This part is the base of a small linear stage and guides its carriage. Heights are from the screw's axis, 23 mm above the machine bed; widths are from the centre plane.

- Bed: six M5 cap screws from above, at ±15, pitch 100, the middle pair at mid-length
- Carriage: four rows of 4 mm balls, centres at ±19.35, 3.8 and 11 below the axis, touching at 45 degrees above and below; up to 150 N a contact
- Carriage body: 39 wide, underside 15 below the axis
- A 0.8 mm wire runs beside each row, at ±21.85
- End pieces, 300 apart: four M4 at ±25, 7 and 17.5 below; two 3 x 8 dowels at ±26, 12.25 below, held firmly here
- Sensor strip, left side: two M3, 8 below, 16 from each end
- The table passes 1 above the axis
- The shop grinds flat faces only
- Dry hall, light dust; 1,500 a year

Balls at 150 N a contact need hard tracks, while the rest must stay easy to drill. I mill the channel from stress-relieved C45, induction harden only the tracks to 57 HRC, then straighten and grind.

Flat grinding gives 90 degree vees, whose flanks touch each ball at 45 degrees. A slot 1.2 mm wide at each vee's root clears the wire. The track mouths are countersunk to 5.6 mm, so that balls enter without catching an edge.

The section is 60 x 23 mm with a 40 mm channel, which leaves 0.5 mm beside the carriage and 10 mm walls. The M4 threads stand in the middle of those walls, just outside the wire slots. The floor is 6.5 mm thick at the bed screws. Counterbores 4.5 mm deep leave 2 mm under the M5 heads, which then pass 1 mm below the carriage. Dowel holes of 2.98 mm give a press fit. Blackening protects the steel in a dry hall.

The model, in CadQuery:

```python
"""Rail."""

from math import sqrt
import cadquery as cq

AXIS_H = 23
EDGE = 0.3
PITCH = {2.5: 0.45, 3: 0.5, 4: 0.7, 5: 0.8}
CLEAR = {2.5: 2.9, 3: 3.4, 4: 4.5, 5: 5.5}
TAP_RUN_OUT = 2  # pitches of drilled hole under a blind thread
RAIL_W, RAIL_L = 60, 300
CHANNEL_W, FLOOR_T, FLOOR_R = 40, 6.5, 1
TROUGH_W, TROUGH_DEPTH = 18, 3
BASE_HOLES = [(x, -RAIL_L / 2 + z) for x in (-15, 15) for z in (-100, 0, 100)]  # M5 into the host machine
M5_CBORE_D, BASE_CBORE_DEPTH = 9.5, 4.5
END_SCREW_X, END_SCREW_YS, END_THREAD = 25, (-17.5, -7), 9  # in the middle of the walls, just outside the tracks' hardened skin
END_SCREWS = [(side * END_SCREW_X, y) for side in (-1, 1) for y in END_SCREW_YS]
DOWEL_X = 26
DOWEL_DEPTH = 4
DOWELS = [(side * DOWEL_X, sum(END_SCREW_YS) / 2) for side in (-1, 1)]
DOWEL_TIGHT = 2.98
GUIDE_BALL_D = 4
TRACK_X, TRACK_YS = 19.35, (-3.8, -11)
VEE_DEPTH = GUIDE_BALL_D / 2 * sqrt(2)  # from the ball's centre to the vee's point
TRACK_MOUTH_D = 5.6  # the rail's tracks are countersunk at both ends
TRACKS = [(side * TRACK_X, y) for side in (-1, 1) for y in TRACK_YS]
WIRE_SLOT_W, WIRE_SLOT_X = 1.2, 22.5
STRIP_Y = -8
STRIP_SCREWS = (-16, 16 - RAIL_L)
STRIP_THREAD = 4.5


def face_up(y):
    """A workplane at height y that looks up; its y runs along -Z."""
    return cq.Workplane(cq.Plane((0, y, 0), (1, 0, 0), (0, 1, 0)))


def face_left(x):
    """A workplane at x that looks to the left; its x runs along Z."""
    return cq.Workplane(cq.Plane((x, 0, 0), (0, 0, 1), (-1, 0, 0)))


def face_back(z):
    """A workplane at z that looks along -Z; its x runs along -X."""
    return cq.Workplane(cq.Plane((0, 0, z), (-1, 0, 0), (0, 0, -1)))


def blind_thread(part, points, d, depth):
    """Tapped holes and the run-out that is drilled under them."""
    return (
        part.pushPoints(points).hole(d, depth)
        .pushPoints(points).hole(d - PITCH[d], depth + TAP_RUN_OUT * PITCH[d])
    )


def led_in_hole(part, points, d, depth, lead_in=EDGE):
    """Seats with a chamfer at their mouths."""
    return part.pushPoints(points).cskHole(d, d + 2 * lead_in, 90, depth)


def rounded_bar(width, height):
    """A bar along the rail, centred on its axis, with rounded long edges."""
    return cq.Workplane("XY").rect(width, height).extrude(-RAIL_L).edges("|Z").fillet(FLOOR_R)


rail = (
    cq.Workplane("XY")
    .moveTo(0, -AXIS_H / 2)
    .rect(RAIL_W, AXIS_H)
    .extrude(-RAIL_L)
    .cut(rounded_bar(CHANNEL_W, 2 * (AXIS_H - FLOOR_T)))
    .cut(rounded_bar(TROUGH_W, 2 * (AXIS_H - FLOOR_T + TROUGH_DEPTH)))
    .edges("|Z")
    .filter(lambda e: abs(e.Center().y) < 0.01 or abs(e.Center().x) > RAIL_W / 2 - 0.01)
    .chamfer(EDGE)
)

# vee tracks and the wire slots at their roots
rail = (
    rail.copyWorkplane(cq.Workplane("XY"))
    .pushPoints(TRACKS)
    .polygon(4, 2 * VEE_DEPTH)
    .cutBlind(-RAIL_L)
    .pushPoints([(0, y) for y in TRACK_YS])
    .rect(2 * WIRE_SLOT_X, WIRE_SLOT_W)
    .cutBlind(-RAIL_L)
)

# the counterbores start above the floor, to clear the channel's rounded corners too
rail = (
    rail.copyWorkplane(face_up(FLOOR_T - AXIS_H + BASE_CBORE_DEPTH))
    .pushPoints([(x, -z) for x, z in BASE_HOLES])
    .cboreHole(CLEAR[5], M5_CBORE_D, 2 * BASE_CBORE_DEPTH)
)

track_mouth = cq.Solid.makeCone(TRACK_MOUTH_D / 2, 0, TRACK_MOUTH_D / 2, dir=cq.Vector(0, 0, -1))
for end in (cq.Workplane("XY"), face_back(-RAIL_L)):
    rail = blind_thread(rail.copyWorkplane(end), END_SCREWS, 4, END_THREAD)
    rail = led_in_hole(rail, DOWELS, DOWEL_TIGHT, DOWEL_DEPTH + 1)
    rail = rail.pushPoints(TRACKS).cutEach(lambda loc: track_mouth.moved(loc), True)

rail = blind_thread(
    rail.copyWorkplane(face_left(-RAIL_W / 2)), [(z, STRIP_Y) for z in STRIP_SCREWS], 3, STRIP_THREAD
)

result = rail
```
